A pool robot's folding handle is held at any angle by friction. The owner sets that friction by hand at each pivot, with wet fingers.
- The part turns on a fixed M6 stainless bolt whose thread stands 13.5 mm out of a nylon washer, 12 mm across. It bears on that washer only.
- Clamping force wanted: about 800 N, or roughly 1 N m by hand.
- The handle's arm ends 16 mm from the bolt's axis and swings round it. The bumper's outer edge lies 37.5 mm out from the washer; stay inside it.
- Chlorinated water, sun, no corrosion of the thread.
- 40,000 pieces a year.

800 N on a plastic thread that is turned again and again would wear it out, so the knob takes a stainless M6 insert, 10 mm long, in an 8 mm hole. Knurled M6 inserts are made for a hole of about that size; one of 7 mm would be 1 mm too small. The sleeve round it is 13 mm across, which leaves a wall of 2.5 mm. Beyond the insert the hole continues as clearance, because the bolt reaches 13.5 mm in. Stainless on stainless can seize when it is turned under load, so the bolt's thread needs a waterproof anti-seize grease at assembly.

I mould the body in acetal, which takes up little water. It must be a UV-stabilised copolymer: plain acetal chalks and cracks in the sun, and the homopolymer suffers more from chlorine. Wet fingers need length and edges: it is 33.5 mm long and 22 mm across, with eight round ribs that bring it to about 24 mm. That leaves nearly 4 mm to the swinging arm.

A solid knob would sink and cool slowly. A ring-shaped hollow from the washer side leaves a 2 mm outer wall and a central sleeve with 2.5 mm round the insert. The sleeve's end bears on the washer; its rim reaches 0.5 mm past it all round, and touches nothing there. The outer end is closed and rounded.

The model, in OpenSCAD:

```openscad
// Knob.

$fn = 96;

WALL = 2.5;
KNOB_D = 22;
KNOB_L = 33.5;
KNOB_RIBS = 8;
KNOB_DRAFT = 0.6;
KNOB_ROUND = 2;
eps = 0.01;

// A round boss or core pin, d across at z = 0, that narrows toward z = h.
module peg(d, h, draft) {
    cylinder(h = h, r1 = d / 2, r2 = d / 2 - h * tan(draft));
}

// A peg with its top edge rounded to radius r.
module rounded_peg(d, h, draft, r) {
    steps = 24;
    cx = d / 2 - (h - r) * tan(draft) - r / cos(draft);
    rotate_extrude()
        polygon(concat(
            [[0, 0], [d / 2, 0]],
            [for (i = [0:steps])
                let (a = draft + (90 - draft) * i / steps)
                [cx + r * cos(a), h - r + r * sin(a)]],
            [[0, h]]
        ));
}

difference() {
    union() {
        rounded_peg(KNOB_D, KNOB_L, KNOB_DRAFT, KNOB_ROUND);
        for (i = [0:KNOB_RIBS - 1])
            rotate([0, 0, i * 360 / KNOB_RIBS])
                translate([KNOB_D / 2 - 0.6, 0, 0])
                    peg(3.6, KNOB_L - 2.5, KNOB_DRAFT);
    }

    // The ring-shaped hollow between the hub and the skirt
    rotate_extrude()
        polygon([
            [6.5, -eps], [KNOB_D / 2 - 2, -eps], [KNOB_D / 2 - 2, 0],
            [KNOB_D / 2 - 2.3, KNOB_L - WALL], [6.8, KNOB_L - WALL], [6.5, 0]
        ]);

    // The insert's hole, 8 across, and the bolt's clearance beyond it
    rotate_extrude()
        polygon([
            [0, -eps], [4.7, -eps], [4.7, 0], [4, 1.5], [4, 10], [3.8, 10],
            [3.5, KNOB_L - WALL], [0, KNOB_L - WALL]
        ]);
}
```
